- Stands still under a turning sample tray, holds up its capsules and lets one fall at one place.
- Tray: 218 across, with 50 holes of 11.5 on a 200 mm circle.
- Carrier: a 64.0 mm boss under the tray, with a 74 mm flange. The flange's face is 1.65 below the tray. No gap over 0.2 may open under the capsules.
- Under the falling place, 100 mm from the axis, is a throat with a 13.2 mouth.
- On the same radius, at 85, a fixed 4.97 pin keeps the plate from turning. Boss and pin must not fight.
- Off the machine, a sprung wedge comes out of the boss and must lock the plate to the tray at any of the 50 places, without play. Its tip is 1.2 wide and grows to 3.0 over 2 mm. Seen from the axis, it lies 90° from one of the tray's holes, so halfway between two others.
- Loads: 25 g of capsules; 6.3 N at the pin.
- 120 a year.

The gap under the capsules settles the thickness: 1.57 mm in a space of 1.65 leaves 0.08 at the flange. Under its own 139 g and the capsules the plate sags about 0.03 at their circle, so the gap there is 0.11. A plain 1.5 would leave 0.15, and 0.18 with the sag; sheet this thin and 216 across won't stay flat within the other 0.02. At 1.57, flatness and thickness together may be 0.09 out either way, and the gap under the capsules stays between 0.02 and 0.2. The thickness alone may be at most 0.05 over, though: that leaves 0.03 at the flange, and at 0.08 over the plate would jam between flange and tray. The plate must still be flat, so I laser-cut it from 2 mm 5052 sheet, level it, face both sides down to 1.57, and anodise it.

The bore is 64.3, to turn freely round the boss. It has 50 notches, one for each place, 2.1 wide and 1.4 deep. The wedge reaches a width of 2.1 when it is 1 mm in, so it seats on the notch's edges, without play, before it touches the bottom. Outside the notches, a ring 3.4 mm wide still rests on the flange.

The port is 12.2, wider than the tray's holes and narrower than the throat's mouth, so a capsule meets no ledge. The pin's slot is 5.2 wide, but 6 long along the radius, so the boss alone centres the plate. At 216 across, the rim stays inside the tray's.

The model, in CadQuery:

```python
"""Floor plate. Stands still under the samples, and lets one fall at the throat. It is levelled and faced, and hangs on the retainer alone."""

import cadquery as cq

PLACES = 50
SAMPLE_R = 100
FLOOR_D = 216
FLOOR_T = 1.57  # in a space of 1.65; the rest keeps it clear of the turning tray
FLOOR_PLAY = 0.3
FLOOR_PORT_D = 12.2
KEY_X = 85
KEY_SLOT_W = 5.2
KEY_SLOT_L = 6
RETAINER_D = 64
NOTCH_W, NOTCH_DEPTH = 2.1, 1.4  # one for each place, in the floor plate's bore

bore = (RETAINER_D + FLOOR_PLAY) / 2
notches = (
    cq.Workplane("XY")
    .polarArray(bore, 90, 360, PLACES)
    .rect(2 * NOTCH_DEPTH, NOTCH_W)
    .extrude(FLOOR_T)
)
plate = (
    cq.Workplane("XY")
    .circle(FLOOR_D / 2)
    .circle(bore)
    .pushPoints([(SAMPLE_R, 0)])
    .circle(FLOOR_PORT_D / 2)
    .pushPoints([(KEY_X, 0)])
    .slot2D(KEY_SLOT_L, KEY_SLOT_W)
    .extrude(FLOOR_T)
    .cut(notches)
)

result = plate
```
